This is the underside of a robot's gripper, the surface that lands on a lattice cell; take that surface as datum. The cell's opening is bounded by struts 32.4 mm from the centre. A small servo, 29 × 13 mm, stands head down through the middle, with its lugs resting 4.6 mm up and screws 10 and 25 mm from its axis. Below turns a lock with four hooks, 9 mm wide, whose claws reach 27.7 mm radius. The sole must carry it at up to 31 N per hook through 45° of travel, and let it in from below. A windowed board is glued on from 1.6 to 3.2 mm up, with contacts 42.2 mm out, and a second with the same window lies on it, up to 4.8 mm. Guide fingers are glued in beside the struts, two at each; the placing arm's sole gets only the two farthest from its hinge, as the others would drag a cell along when the arm swings off. On the placing arm, the hinge is 42.6 mm from the centre, and nothing may dip beyond it. 15 a year.

A cell must be centred before the lock turns, so a 3 mm deep pilot fits the opening with 0.1 mm of play and tapers by 1.1 mm. The taper also lets the arm swing off.

Inside the pilot is a lip, 2 mm wide and 1.3 mm thick, on which the hooks hang. At 31 N it bends to about 14 MPa over a hook's width. Four gaps at 22.5° let the hooks in, outside the lock's travel, so the lock cannot fall out in use.

The plate is 1.6 mm under the board and rises to 4.6 mm through its window, as the servo's seat. Dovetail slots hold the fingers. One tip is cut off 42.6 mm from the centre, level with the hinge; all soles have the cut, so one part serves feet and arm.

It is PLA, printed on its back in 0.1 mm layers so that the pilot and landing face come out clean. The plate's rim then hangs 3 mm above the bed and the lip 1.7 mm above the plate, so both need supports. Those under the rim are broken off and its back is filed flat, as the board is glued there and holds the sole up. Those under the lip are picked out of the groove and its face is scraped smooth, as the hooks slide there.

The part in CadQuery (millimetres):

```python
"""Gripper sole."""

import math
import cadquery as cq

PITCH = 101.6
HALF = PITCH / 2
FACE_EDGE, FACE_WINDOW = HALF, 45.8  # |u| + |v| on a strut's outer and inner edge
STRUT_OUT = FACE_EDGE / math.sqrt(2)
FACE = 3.2
BOARD = 1.6
OVERLAY = FACE - BOARD
GUSSET_EDGE, FLARE = 52.8, (14, 9)  # the outline swells toward each tip, between these values of |v|
BOARD_GUSSET_R = 34.8
WINDOW_FILLET = 8
FINGER_PLAY = 0.1
CONTACT_R, CONTACT_L, CONTACT_W, CONTACT_PLAY = 42.2, 5.6, 5, 0.2
PILOT = 1.8
POCKET_PLAY = 0.2
MINI_NEAR = 7
MINI_FAR = 22
MINI_W = 13
MINI_HOLES = (-25, 10)
DECK_PLAY = 0.2
SOLE_TOP = 4.6
GRIP_PLAY = 0.1  # of fingers and pilot on a strut; the fingers are glued in on a gauge
GUIDE_AT = 10.5
GUIDE_IN = STRUT_OUT + GRIP_PLAY
GUIDE_TAB, GUIDE_TAB_W, GUIDE_NECK, GUIDE_PLAY = 3.4, 7, 4.5, 0.2  # dovetail
LOCK_TURN = 45
RIM_H, RIM_TAPER, RIM_BORE, LIP_BORE, LIP_T = 3, 1.1, 56, 52, 1.3  # the sole's pilot, and the lip inside it
HOOK_W = 9
HOOK_PLAY = 0.3
HOOK_ENTRY = LOCK_TURN / 2  # gaps in the lip, outside the lock's travel
ARM_HINGE = (-59, 23.4)  # x and z from the middle of another sole, on the robot's foot, one cell from the arm's
ARM_OUT = -PITCH - ARM_HINGE[0]  # x from the hinge to the middle of the arm's own sole
CORNERS = (0, 90, 180, 270)


def turned(points, angle):
    c, s = math.cos(math.radians(angle)), math.sin(math.radians(angle))
    return [(u * c - v * s, u * s + v * c) for u, v in points]


def all_round(points):
    """The points of one corner, at all four."""
    return [p for angle in CORNERS for p in turned(points, angle)]


def octagon(diagonal, flat):
    """A square on its corner, with the corners cut off."""
    return all_round([(flat, flat - diagonal), (flat, diagonal - flat)])


def fingered(tip):
    """The sole's outline: each tip is half finger and half recess, like the board's."""
    recess = tip - BOARD - FINGER_PLAY
    flare = [(FACE_EDGE - FLARE[0], FLARE[0]), (GUSSET_EDGE - FLARE[1], FLARE[1])]
    return all_round([*[(u, -v) for u, v in flare], (recess, recess - GUSSET_EDGE), (recess, FINGER_PLAY), (tip, FINGER_PLAY), (tip, GUSSET_EDGE - tip), *reversed(flare)])


def rounded(points, radius):
    """A polygon whose corners are rounded."""
    return cq.Sketch().polygon([*points, points[0]]).vertices().fillet(radius).reset()


def window(inset=0, gusset=BOARD_GUSSET_R):
    """The board's window, or what fits into it or into a cell."""
    return rounded(octagon(FACE_WINDOW - inset * math.sqrt(2), gusset - inset), WINDOW_FILLET - inset)


GUIDES = [
    cq.Location((0, 0, 0), (0, 0, 1), 45 + angle) * cq.Location((GUIDE_IN, side * GUIDE_AT, 0))
    for angle in CORNERS
    for side in (-1, 1)
]


def dovetail(play):
    root, tip = GUIDE_NECK / 2 + play, GUIDE_TAB_W / 2 + play
    half = [(1, root), (play / 2 - 1, root), (play / 2 + 1 - GUIDE_TAB, tip), (-GUIDE_TAB - play, tip)]
    return [*half, *[(x, -y) for x, y in reversed(half)]]


plug, rim, rim_end = window(DECK_PLAY), window(GRIP_PLAY), window(GRIP_PLAY + RIM_TAPER)

hook_gaps = (
    cq.Workplane("XY")
    .rect(PITCH, HOOK_W + 2 * HOOK_PLAY)
    .extrude(-RIM_H)
    .union(cq.Workplane("XY").rect(HOOK_W + 2 * HOOK_PLAY, PITCH).extrude(-RIM_H))
    .rotate((0, 0, 0), (0, 0, 1), HOOK_ENTRY)
    .intersect(cq.Workplane("XY").circle(RIM_BORE / 2).extrude(-RIM_H))
)

# centres and squares a cell before the lock turns; its taper lets the arm swing off
pilot = (
    cq.Workplane("XY")
    .placeSketch(rim_end.moved(cq.Location((0, 0, -RIM_H))), rim)
    .loft()
    .cut(cq.Workplane("XY").circle(RIM_BORE / 2).extrude(LIP_T - RIM_H))
    .cut(hook_gaps)
    .cut(cq.Workplane("XY").circle(LIP_BORE / 2).extrude(-RIM_H))
)

guide = cq.Workplane("XY").polyline(dovetail(GUIDE_PLAY)).close().extrude(SOLE_TOP).val()

sole = (
    cq.Workplane("XY")
    .polyline(fingered(HALF))
    .close()
    .extrude(OVERLAY)
    .polarArray(CONTACT_R, 0, 360, 4)
    .rect(CONTACT_L + 2 * CONTACT_PLAY, CONTACT_W + 2 * CONTACT_PLAY)
    .cutBlind(OVERLAY)
    # the tip beyond the arm's hinge would dip into a cell just set
    .pushPoints([(0, HALF - ARM_OUT)])
    .rect(PITCH, PITCH)
    .cutBlind(OVERLAY)
    .union(cq.Workplane("XY").placeSketch(plug).extrude(SOLE_TOP))
    .union(pilot)
    .pushPoints(GUIDES)
    .eachpoint(lambda loc: guide.moved(loc), combine="cut")
    .pushPoints([((MINI_NEAR - MINI_FAR) / 2, 0)])
    .rect(MINI_NEAR + MINI_FAR + 2 * POCKET_PLAY, MINI_W + 2 * POCKET_PLAY)
    .cutBlind(SOLE_TOP)
    .pushPoints([(x, 0) for x in MINI_HOLES])
    .circle(PILOT / 2)
    .cutBlind(SOLE_TOP)
)

result = sole
```
